- The ends of a drone's tailplane are open, because a carbon tube goes in there. This part closes and rounds them off, and must come off again.
- End section: symmetrical aerofoil, chord 141 mm, 13 thick. Datum is the tube's bore, 10 mm behind the leading edge on the middle plane.
- Bore: 6.3 mm, free for at least 30 mm inward.
- Slot in the end face: 6 mm high, from 22 to 72 mm behind the bore.
- A 2.4 mm hole comes up from the underside into the slot, 47 mm behind the bore and 5 mm in from the end.
- Reach beyond the end: up to 20 mm.
- Load: under 1 N of air, but knocks in a van.
- Left and right ends match; one shape should serve both.
- Far behind the balance point: keep it light. 120 a year.

Since the section is symmetrical about its middle plane, a cap that is too can be turned over for the other side. Everything lies on that plane.

It locates in two places and is held in one. A 6 mm peg, 5 mm long, enters the tube's bore. A tongue of 24 × 8.5 mm, 5.7 mm thick, fills the 6 mm slot with 0.3 mm to spare. Together they stop it turning. One 2.2 mm tapping screw comes up through the hole into a 1.8 mm pilot in the tongue, so the cap can be taken off.

The tip reaches out 15 mm and draws in both edges in a smooth curve. It is PA12, printed standing on its tongue and painted.

Solid nylon would be needless weight so far aft. Two pockets, 5 mm high and 9 mm deep, open to the end face on either side of the tongue. Where the cap is thinnest over them, about 1 mm of wall remains, enough for knocks.

CAD program (build123d, mm):

```python
"""Tail cap. About the root of its peg. A screw through its tongue holds it."""

import math
from collections import namedtuple
from build123d import *

PLAY = 0.3  # of the tongue in the height of its slot
CHAMFER = 0.5  # lead-in of the tongue
PILOT = 1.8
Rib = namedtuple("Rib", "y le chord z thick flat")
EDGE = 1.2
FLAT_FROM = 0.25
TAIL_TIP = Rib(294, -853, 141, 424, 0.09, False)
TAIL_CAP = (15, 38, 48)
CAP_SCREW_X = -910
CAP_SCREW_IN = 5
CAP_TONGUE = (24, 8.5)
TAIL_LANE = (-935, -885, 6)
CAP_POCKETS, CAP_POCKET = ((-953, -925), (-895, -869)), (5, 9)  # either side of the cap's tongue; high and deep
TAIL_SPAR_X = -863
TAIL_SPAR_D = 6
UP = (Align.CENTER, Align.CENTER, Align.MIN)


def block(x0, x1, y0, y1, z0, z1):
    return Solid.make_box(x1 - x0, y1 - y0, z1 - z0, Plane((x0, y0, z0)))


def rod(d, start, end):
    way = Vector(end) - Vector(start)
    return Solid.make_cylinder(d / 2, way.length, Plane(start, z_dir=way))


def post(d, x, y, z0, z1):
    return rod(d, (x, y, z0), (x, y, z1))


def height(rib, u, side):
    """The upper (1) or lower (-1) surface at u of the chord."""
    depth = rib.thick * rib.chord
    full = 10 * depth * (0.2969 * u**0.5 - 0.126 * u - 0.3516 * u**2 + 0.2843 * u**3 - 0.1036 * u**4) + EDGE * u
    if rib.flat:
        return rib.z + 0.3 * depth * max(1 - (u / FLAT_FROM) ** 0.5, 0) ** 2.5 + full * (side > 0)
    return rib.z + side * full / 2


def aerofoil(rib, count=12):
    last = round(count * FLAT_FROM**0.5) if rib.flat else count
    points = [Vector(rib.le - rib.chord * (k / count) ** 2, rib.y, height(rib, (k / count) ** 2, 1 if k < 0 else -1)) for k in range(-count, last + 1)]
    corners = [points[-1], *[Vector(rib.le - rib.chord, rib.y, rib.z)] * rib.flat, points[0]]
    return Wire([Edge.make_spline(points, parameters=list(range(len(points)))), *(Edge.make_line(a, b) for a, b in zip(corners, corners[1:]))])


def rounded_tip(rib, reach, front, back, count=24):
    """Ribs that close a tip."""
    ribs, depth, last = [], rib.thick * rib.chord, math.radians(82)
    for k in range(count + 1):
        turn = last * k / count
        lost = 1 - math.cos(turn)
        chord = rib.chord - front * lost**1.6 - back * lost**2.7
        ribs.append(Rib(rib.y + reach * math.sin(turn) / math.sin(last), rib.le - front * lost**1.6, chord, rib.z + rib.flat * 0.45 * depth * lost, depth * (1 - lost) / chord, rib.flat))
    return ribs


def smooth(ribs):
    return Solid.make_loft([aerofoil(rib) for rib in ribs])


def lane(x0, x1, y0, y1, z, high):
    """A round-cornered pocket from y0 to y1."""
    with BuildPart() as way:
        with BuildSketch(Plane.XZ.offset(-y1)):
            with Locations(((x0 + x1) / 2, z)):
                RectangleRounded(x1 - x0, high, 0.3 * high)
        extrude(amount=y1 - y0)
    return way.part


def pin(d, length, edge=0.1):
    with BuildPart() as dowel:
        Cylinder(d / 2, length, align=UP)
        chamfer(dowel.edges().filter_by(GeomType.CIRCLE), edge * d)
    return dowel.part


x, (wide, long), half = CAP_SCREW_X - TAIL_SPAR_X, CAP_TONGUE, (TAIL_LANE[2] - PLAY) / 2
with BuildPart() as tongue:
    add(block(x - wide / 2, x + wide / 2, -long, 1, -half, half))
    chamfer(tongue.edges().group_by(Axis.Y)[0], CHAMFER)
    add(post(PILOT, x, -CAP_SCREW_IN, -half, half), mode=Mode.SUBTRACT)
with BuildPart() as cap:
    add(smooth(rounded_tip(TAIL_TIP._replace(y=0, le=TAIL_TIP.le - TAIL_SPAR_X, z=0), *TAIL_CAP)))
    add(Pos(0, -5, 0) * Rot(-90, 0, 0) * pin(TAIL_SPAR_D, 6))
    add(tongue.part)
    add([lane(x0 - TAIL_SPAR_X, x1 - TAIL_SPAR_X, 0, CAP_POCKET[1], 0, CAP_POCKET[0]) for x0, x1 in CAP_POCKETS], mode=Mode.SUBTRACT)

result = cap.part
```
